The thumb of a prosthetic hand swings through 90°, driven by a worm. Design the wheel.

- Worm: steel, single start, right-hand, module 0.6, pressure angle 20°, pitch diameter 7 mm, lead angle 4.9°. Its axis is 15.5 mm from the swing axis.
- Swing shaft: a 3 mm hardened dowel, which must be fast in the wheel.
- Thumb carrier: lies flat against one face. A 2 mm dowel passes torque to it, 6.5 mm to the side of the shaft that swings toward the worm and 3.8 mm toward the worm, with the thumb at the start of its swing. This dowel and the shaft are press fits in the carrier too.
- Torque: 3.0 N m held at rest, 0.42 N m in motion.
- Greased, with some sweat. Space and mass are short.
- Production: 2,000 a year.

Centres of 15.5 mm leave a pitch radius of 12 mm, or 40 teeth at module 0.6. The thumb uses only 90° of them, so I keep a sector of 122° at the pitch circle, with 16° to spare at each end, and drop the rest.

Held torque puts 3,000 / 12 = 250 N on the teeth. With a width of 4 mm the root sees 250 / (4 × 0.6 × 0.39) = 267 MPa. Hard-drawn phosphor bronze bears that and runs well on a steel worm.

The blank is turned, milled to the sector and hobbed with right-hand teeth slanted by 4.9° to suit the worm. The bores are 2.98 and 1.99 mm, so both dowels press in. They press into the carrier too, so its bores and the wheel's are reamed together. The torque dowel sits 7.5 mm out and takes 400 N, or 127 MPa in shear.

The part in build123d (millimetres):

```python
"""Worm wheel. A sector with right-hand helical teeth.

The origin is on the swing axis, in the face away from the carrier; at the start of the swing the worm lies toward -Y.
"""

import math
from collections import namedtuple
from build123d import *

CUT, KEEP = Mode.SUBTRACT, Mode.INTERSECT
PLAN = Plane.XY
PITCH = {1.6: 0.35, 2: 0.4, 2.5: 0.45, 3: 0.5, 4: 0.7, 6: 0.75, 11: 0.75, 16: 1}
PIN = 2
PRESS = 0.01
TIGHT = PIN - PRESS
MODULE = 0.5
BACKLASH = 0.05
WORM_MODULE = 0.6
WORM_PITCH_D = 7
WHEEL_TEETH = 40
WHEEL_WIDE = 4
SHAFT_D, WHEEL_PIN = 3, (-6.5, -3.8)


def turned(point, degrees):
    c, s = math.cos(math.radians(degrees)), math.sin(math.radians(degrees))
    return point[0] * c - point[1] * s, point[0] * s + point[1] * c


def outline(corners):
    """A face inside corners (x, y) and arcs (centre x, y, radius), anticlockwise; a negative radius is hollow."""
    rounds = [(Vector(c[0], c[1]), c[2] if len(c) > 2 else 0) for c in corners]
    pairs = list(zip(rounds, rounds[1:] + rounds[:1]))
    normals = [math.atan2((b - a).Y, (b - a).X) - math.acos((r - s) / (b - a).length) for (a, r), (b, s) in pairs]
    out, edges = lambda t: Vector(math.cos(t), math.sin(t)), []
    for k, ((a, r), (b, s)) in enumerate(pairs):
        before, after = normals[k - 1], normals[k]
        if r:
            sweep_by = (after - before) % math.tau - math.tau * (r < 0)
            edges.append(Edge.make_three_point_arc(a + out(before) * r, a + out(before + sweep_by / 2) * r, a + out(after) * r))
        edges.append(Edge.make_line(a + out(after) * r, b + out(after) * s))
    return Face(Wire(edges))


def pad(plane, corners, low, high, mode=Mode.ADD, draft=0):
    """Extrudes an outline, or one circle (x, y, radius), between two levels of a plane."""
    with BuildSketch(plane.offset(low)) as sketch:
        if len(corners) == 1:
            with Locations(corners[0][:2]):
                Circle(corners[0][2])
        else:
            add(outline(corners))
    extrude(sketch.sketch, high - low, dir=plane.z_dir, taper=draft, mode=mode)


def spin(profile, plane=PLAN, mode=Mode.ADD):
    """Revolves a profile of (diameter, z) about the plane's normal."""
    with BuildSketch(Plane(plane.origin, plane.x_dir, -plane.y_dir)) as sketch:
        with BuildLine():
            Polyline([(d / 2, z) for d, z, *_ in profile], close=True)
        make_face()
    revolve(sketch.sketch, Axis(plane.origin, plane.z_dir), mode=mode)


Bore = namedtuple("Bore", "at along d depth reamed thread sink pitch", defaults=(False, 0, 0, 0))


def drill(bores):
    """Drilled, reamed, tapped and countersunk holes, each with the drill's point."""
    for b in bores:
        core = b.d - (b.pitch or PITCH[b.d]) if b.thread else b.d
        mouth = [(b.sink, 0), (b.d, (b.sink - b.d) / 2)] if b.sink else [(b.d, 0)]
        step = [(b.d, b.thread), (core, b.thread)] if b.thread else []
        spin([(0, 0), *mouth, *step, (core, b.depth), (0, b.depth + 0.3 * core)], Plane(b.at, z_dir=b.along), CUT)


def teeth(count, shift=0, module=MODULE):
    """Involute teeth of 20 degrees, the first on +x."""
    pitch = module * count / 2
    base, root, tip = pitch * math.cos(math.radians(20)), pitch + (shift - 1.25) * module, pitch + (shift + 1) * module
    involute = lambda r: math.tan(math.acos(min(base / r, 1))) - math.acos(min(base / r, 1))
    thick = module * (math.pi / 2 + 2 * shift * math.tan(math.radians(20))) - BACKLASH
    half = lambda r: math.degrees(thick / (2 * pitch) + involute(pitch) - involute(r))
    point = lambda k, side, r: turned((r, 0), 360 * k / count + side * half(r))
    start, edges = max(base, root), []
    for k in range(count):
        for side in (-1, 1):
            edges.append(Edge.make_three_point_arc(*(point(k, side, r) for r in (start, (start + tip) / 2, tip))))
            if start > root:
                edges.append(Edge.make_line(point(k, side, root), point(k, side, start)))
        edges += [Edge.make_line(point(k, -1, tip), point(k, 1, tip)), Edge.make_line(point(k, 1, root), point(k + 1, -1, root))]
    return Face(Wire(edges))


WORM_ANGLE = math.degrees(math.atan(WORM_MODULE / WORM_PITCH_D))
SECTOR = [(0, 0, 3), turned((14, 0), 166), (-14, -14), turned((14, 0), 284)]
WHEEL_BORES = [Bore((*WHEEL_PIN, WHEEL_WIDE), (0, 0, -1), TIGHT, WHEEL_WIDE + 0.6, reamed=True)]

twist = math.degrees(WHEEL_WIDE * math.tan(math.radians(WORM_ANGLE)) / (WORM_MODULE * WHEEL_TEETH / 2))
with BuildPart() as wheel:
    add(Solid.extrude_linear_with_rotation(teeth(WHEEL_TEETH, module=WORM_MODULE), (0, 0, 0), (0, 0, WHEEL_WIDE), twist))
    pad(PLAN, SECTOR, -1, WHEEL_WIDE + 1, KEEP)
    pad(PLAN, [(0, 0, (SHAFT_D - 2 * PRESS) / 2)], 0, WHEEL_WIDE, CUT)
    drill(WHEEL_BORES)

result = wheel.part
```
